In a three-jaw air gripper this piece turns the piston's 4 mm lift into 3 mm of outward travel at each jaw, and pulls the jaws back in; we build 3,000 a year. Heights are from its lower end with the jaws closed: the end sits 1.5 mm deep in an 8.05 mm piston socket and takes an M3 screw that enters 4.7 mm, an 8 mm bush above an air seal stands from 8.5 to 12.5 mm and, with its bore chamfered 0.3 mm at each end, guides it from 8.8 to 12.2 mm, a floor lies at 12.5 and a cover at 22 mm. The three jaws, at 120 degrees, have T-slots 6.25 mm wide with 3.3 mm necks, sloping 3 mm out for 4 down, whose lips and floors are 5.23 and 8.53 mm out at 17.7 mm. The piston pulls with up to 265 N and pushes with 295 N, and the body's pockets are 5.99 mm wide and end 12.2 mm out.

Rod and head are one piece, so the ramps stay true to the rod that guides them. I turn it from 16MnCr5, mill the arms and T-heads, case-harden it with the thread masked, and grind the rod and ramps.

The head is 4.7 mm high. At its lowest it stays 0.5 mm off the floor, and at its highest 0.3 mm under the cover. Each T-head is 5.7 mm wide and 2.6 mm thick on a 3 mm web. A third of the pull is 88 N, or 147 N square to the ramp, which averages about 10 MPa over the web, and perhaps twice that when only its lower end is hooked.

The jaws have to be caught blind as the wedge comes down. The arms' tips therefore taper to find the body's pockets, and a shallow vee under each arm leads its T-head behind the jaw's lips.

The rod is 7.97 mm in diameter. An undercut below the head lets the grinding wheel run out, and it stays above the bush's running face.

CAD program (build123d, mm):

```python
"""Wedge. Rod and three-armed head in one; each arm ends in a sloping T-head"""

from math import atan2, cos, degrees, radians, sin, tan
from build123d import *

JAW_ANGLES = (-90, 30, 150)
JAW_STROKE = 3
PISTON_STROKE = 4
RAMP_ANGLE = degrees(atan2(JAW_STROKE, PISTON_STROKE))
LEAD_IN = 0.3
DRILL_POINT = 140
PITCH = {2: 0.4, 3: 0.5, 4: 0.7, 5: 0.8}
ROD_PLAY = 0.03
BODY_H = 37
PILOT_DEPTH = 1.8
RING_T = 1.2
CAP_Z = PILOT_DEPTH + RING_T
CAP_T = 4
CAP_BOSS_H = 1
ROD_BORE = 8
PISTON_Z = CAP_Z + CAP_T + CAP_BOSS_H
PISTON_H = 7
COVER_T = 1.5
COVER_Z = BODY_H - COVER_T
CLEAR = 0.3  # between faces that must not touch
HOOK_W, HOOK_WEB = 5.7, 3  # a T-head and the web that carries it
ARM_TIP, ARM_FILLET, WEDGE_HEAD_H = 10.2, 6, 4.7
TIP_TAPER_W, TIP_TAPER_L = 0.4, 1.5  # leads each arm into its slot in the body
ROD_D, ROD_SOCKET = ROD_BORE - ROD_PLAY, 1.5
UNDERCUT_D, UNDERCUT_W = 7.5, 0.8  # run-out for the grinding wheel; it stays above the bush's running face
WEDGE_Z = PISTON_Z + PISTON_H - ROD_SOCKET
WEDGE_TOP = COVER_Z - CLEAR - PISTON_STROKE
WEDGE_H = WEDGE_TOP - WEDGE_Z
ROD_L = WEDGE_H - WEDGE_HEAD_H
RAMP_ROOT, RAMP_PULL, RAMP_PUSH = 0.6, 4.2, 6.8  # far wall of the groove under a T-head, and the head's two faces
HOOK_LEAD_H, HOOK_LEAD_ANGLE = 0.7, 30  # lead-in at the lower end of a T-head
HOOK_KNEE_X = RAMP_PULL / cos(radians(RAMP_ANGLE)) + (WEDGE_HEAD_H - HOOK_LEAD_H) * tan(radians(RAMP_ANGLE))
HOOK_LEAD_L = HOOK_LEAD_H / tan(radians(HOOK_LEAD_ANGLE))
ROD_M, ROD_THREAD, ROD_DRILL = 3, 6, 7.5
REACH = 30  # length of a cut that runs out into the air


def polar(r, angle, z=0):
    return [r * cos(radians(angle)), r * sin(radians(angle)), z]


def spokes(r, angles, z=0):
    """Places on a circle, each with its x pointing outward."""
    return [Rot(0, 0, a) * Pos(r, 0, z) for a in angles]


def ramp_plane(top, angle=0):
    """The section of a ramp: x across it, y outward from its faces, z down along it."""
    return Plane((0, 0, top), x_dir=polar(1, angle + 90), z_dir=polar(JAW_STROKE, angle, -PISTON_STROKE))


def point_length(d):
    return d / 2 / tan(radians(DRILL_POINT / 2))


def turned(*corners):
    """The solid that a half section (radius, z) sweeps about z."""
    with BuildPart(mode=Mode.PRIVATE) as solid:
        with BuildSketch(Plane.XZ):
            with BuildLine():
                Polyline(*corners, close=True)
            make_face()
        revolve(axis=Axis.Z)
    return solid.part


def stepped(d, depth, core, core_depth, flat=False):
    """The room of a chamfered blind hole whose pilot drilling goes deeper."""
    return turned((0, 0), (d / 2 + LEAD_IN, 0), (d / 2, -LEAD_IN), (d / 2, -depth), (core / 2, -depth),
                  (core / 2, -core_depth), (0, -core_depth - (0 if flat else point_length(core))))


def tapped(m, thread, drill, flat=False):
    return stepped(m, thread, m - PITCH[m], drill, flat)


def wedge_plan():
    """Three arms with tapered tips, one toward each jaw."""
    half, shoulder = HOOK_W / 2, ARM_TIP - TIP_TAPER_L
    with BuildSketch(mode=Mode.PRIVATE) as plan:
        with Locations(*spokes(0, JAW_ANGLES)):
            Polygon((0, -half), (shoulder, -half), (ARM_TIP, TIP_TAPER_W - half), (ARM_TIP, half - TIP_TAPER_W),
                    (shoulder, half), (0, half), align=None)
        fillet(plan.vertices().sort_by_distance((0, 0, 0))[:len(JAW_ANGLES)], ARM_FILLET)
    return plan.sketch


with BuildPart() as wedge:
    extrude(Plane.XY.offset(ROD_L) * wedge_plan(), WEDGE_HEAD_H)
    for angle in JAW_ANGLES:
        # The T-head's outer face, and a groove on each side of its web
        with BuildSketch(ramp_plane(WEDGE_H, angle)):
            with Locations((0, RAMP_PUSH)):
                Rectangle(REACH, REACH, align=(Align.CENTER, Align.MIN))
            with Locations((0, (RAMP_ROOT + RAMP_PULL) / 2)):
                with GridLocations(HOOK_WEB + HOOK_W, 0, 2, 1):
                    Rectangle(HOOK_W, RAMP_PULL - RAMP_ROOT)
        extrude(amount=REACH, both=True, mode=Mode.SUBTRACT)
        # A shallow vee across the arm's underside: its outer flank is the lead-in that finds the jaw's lips
        with BuildSketch(Plane(polar(HOOK_KNEE_X, angle, ROD_L), x_dir=polar(1, angle), z_dir=polar(1, angle - 90))):
            Polygon((-HOOK_LEAD_L, 0), (HOOK_LEAD_L, 0), (0, HOOK_LEAD_H), align=None)
        extrude(amount=HOOK_W, both=True, mode=Mode.SUBTRACT)
    add(turned((0, 0), (ROD_D / 2 - LEAD_IN, 0), (ROD_D / 2, 2 * LEAD_IN), (ROD_D / 2, ROD_L - UNDERCUT_W),
               (UNDERCUT_D / 2, ROD_L - UNDERCUT_W), (UNDERCUT_D / 2, ROD_L), (0, ROD_L)))
    with Locations(Rot(180, 0, 0)):
        add(tapped(ROD_M, ROD_THREAD, ROD_DRILL), mode=Mode.SUBTRACT)

result = wedge.part
```
